A motor housing at the robot's left hip lies half exposed, and people will touch it. Cover it. The origin is on the hip's pitch axis at the bracket's mounting face; X is forward, Y outboard, Z up.

The motor's axis runs fore and aft at Y 47.5, Z -20. It is 84 mm across and shows from X -29.5 to 23, where the bracket's ring begins, 89 mm across. The bracket fills the space inboard of Y 26 up to Z 28; its flat top has two M3 threads at X ±13, Y 16.

A cable plug, 16 mm wide, stands on top of the motor. With its screw ear it reaches from the motor's back to about X -12, and it is fitted after the cover. The leg's fork swings round the motor's axis at 50.5 mm radius. The cover carries no load beyond knocks and must match the robot's painted parts. We build 200 a year.

At 200 a year a mould for this one cap wouldn't pay, and its curved band with a tab and an opening would be slow to mill. I print it from nylon powder, PA12, which takes knocks without cracking, and paint it.

The cap is an open band round the outboard side of the motor. Its bore is 84.6 mm, 0.3 mm clear all round. Outside it starts at 44.5 mm radius, level with the bracket's ring, and swells to 47 mm in the middle. The wall is thus 2.2 to 4.7 mm thick, and the fork still passes with 3.5 mm to spare. It ends 0.3 mm short of the ring.

At the top the band runs into a flat tab, 2 mm thick, that lies on the bracket and takes both M3 screws. Everything inboard of Y 26.3 below the tab is cut away for the bracket.

An opening 19 mm wide, from the back edge to X -11, lets the plug and its ear go in with the cap in place.

CAD program (FreeCAD, mm):

```python
"""Left hip cap."""

import math
import FreeCAD as App
import Part
from FreeCAD import Vector

HIP_DROP = 20
HIP_Y = 106
CLEAR = {2.5: 2.9, 3: 3.4, 4: 4.5, 5: 5.5}
ROLL = dict(length=62, shoulder=9.5, screw=4, floor=3, socket=16, d=84, circle=77.5)
LARGE = dict(length=58)
PILOT_DEPTH = 1.5
COVER_ROOM = 6
BOARD_GAP = 2
BOARD = 1.6
SOCKET_HIGH = 4.2
PLUG = dict(ear_half=3.5, screw=11)
IDLER_STEP = (2.5, 1)
IDLER_FLOAT = 0.5
HIP_OUT = LARGE["length"] + 0.5  # the two hip-pitch actuators lie back to back
HIP_CRADLE = dict(top=28, side=26, screw=(13, 16))
CAP_CROWN, CAP_SKIRT = 2.5, 2
X, Y, Z = Vector(1, 0, 0), Vector(0, 1, 0), Vector(0, 0, 1)
FAR = 400


def cover_face(a):
    return a["floor"] + COVER_ROOM - a["length"]


def board_back(a):
    return cover_face(a) - BOARD_GAP - BOARD


def fork_half(a):
    """Half the room between a fork's arms."""
    return (a["length"] + IDLER_STEP[1] + IDLER_FLOAT - PILOT_DEPTH) / 2


def fork_out(a):
    return fork_half(a) + PILOT_DEPTH


def ring_radius(a):
    return a["circle"] / 2 + a["screw"] + 1.75


def outline(*circles):
    """The face inside a band laid anticlockwise round circles (x, y, radius)."""
    runs = []
    for (x0, y0, r0), (x1, y1, r1) in zip(circles, circles[1:] + circles[:1]):
        way = Vector(x1 - x0, y1 - y0, 0)
        angle = math.atan2(way.y, way.x) - math.acos((r0 - r1) / way.Length)
        out = Vector(math.cos(angle), math.sin(angle), 0)
        runs.append((Vector(x0, y0, 0) + out * r0, Vector(x1, y1, 0) + out * r1, angle))
    edges = []
    for (start, end, angle), (following, _, turned), (x, y, r) in zip(runs, runs[1:] + runs[:1], circles[1:] + circles[:1]):
        edges.append(Part.LineSegment(start, end).toShape())
        if (following - end).Length > 1e-6:
            middle = angle + (turned - angle) % (2 * math.pi) / 2
            through = Vector(x + r * math.cos(middle), y + r * math.sin(middle), 0)
            edges.append(Part.Arc(end, through, following).toShape())
    return Part.Face(Part.Wire(edges))


def slab(x0, x1, y0, y1, r):
    """A rectangle by its sides, with round corners."""
    return outline((x0 + r, y0 + r, r), (x1 - r, y0 + r, r), (x1 - r, y1 - r, r), (x0 + r, y1 - r, r))


def crowned_band(a, place, start, end):
    """The outside of a cap round an actuator."""
    r = ring_radius(a)
    point = lambda radius, along: place + Vector(along, -radius, 0)
    sides = Part.makePolygon([point(r, start), point(0, start), point(0, end), point(r, end)])
    crown = Part.Arc(point(r, end), point(r + CAP_CROWN, (start + end) / 2), point(r, start)).toShape()
    section = Part.Face(Part.Wire(sides.Edges + [crown]))
    return section.revolve(place, X, 360)


def socket_notch(a, place, back=2):
    """An opening for the plug."""
    mouth = place + Vector(board_back(a) - SOCKET_HIGH / 2, 0, a["d"] / 2 - 1)
    half = a["socket"] / 2 + 1.5
    face = slab(-SOCKET_HIGH / 2 - back, PLUG["screw"] + PLUG["ear_half"] + 0.5, -half, half, 2)
    return face.translated(mouth - Z * 2).extrude(Z * 12)


ROLL_Y = HIP_Y - HIP_OUT
roll_unit = Vector(fork_out(ROLL), ROLL_Y, -HIP_DROP)

c, start, end = HIP_CRADLE, -ROLL["length"], -ROLL["shoulder"] - 0.3
screw_x, screw_y = c["screw"]
top = c["top"]

band = crowned_band(ROLL, roll_unit, start, end)
skirt = outline(
    (screw_y - 7, top, 0),
    (ROLL_Y, -HIP_DROP, ring_radius(ROLL) - 0.3),
    (c["side"] + 2, top + CAP_SKIRT - 20, 20),
    (screw_y - 7, top + CAP_SKIRT, 0),
)
skirt.Placement = App.Placement(Vector(fork_out(ROLL) + start + 0.5, 0, 0), App.Rotation(Y, Z, X, "ZXY"))
part = band.fuse(skirt.extrude(X * (end - start - 1))).removeSplitter()

part = part.cut(Part.makeCylinder((ROLL["d"] + 0.6) / 2, FAR, roll_unit, -X))
part = part.cut(Part.makeBox(2 * FAR, FAR + c["side"] + 0.3, FAR + top, Vector(-FAR, -FAR, -FAR)))
for k in (1, -1):
    part = part.cut(Part.makeCylinder(CLEAR[3] / 2, CAP_SKIRT, Vector(k * screw_x, screw_y, top)))
part = part.cut(socket_notch(ROLL, roll_unit))

result = part.removeSplitter()
Part.show(result)
```
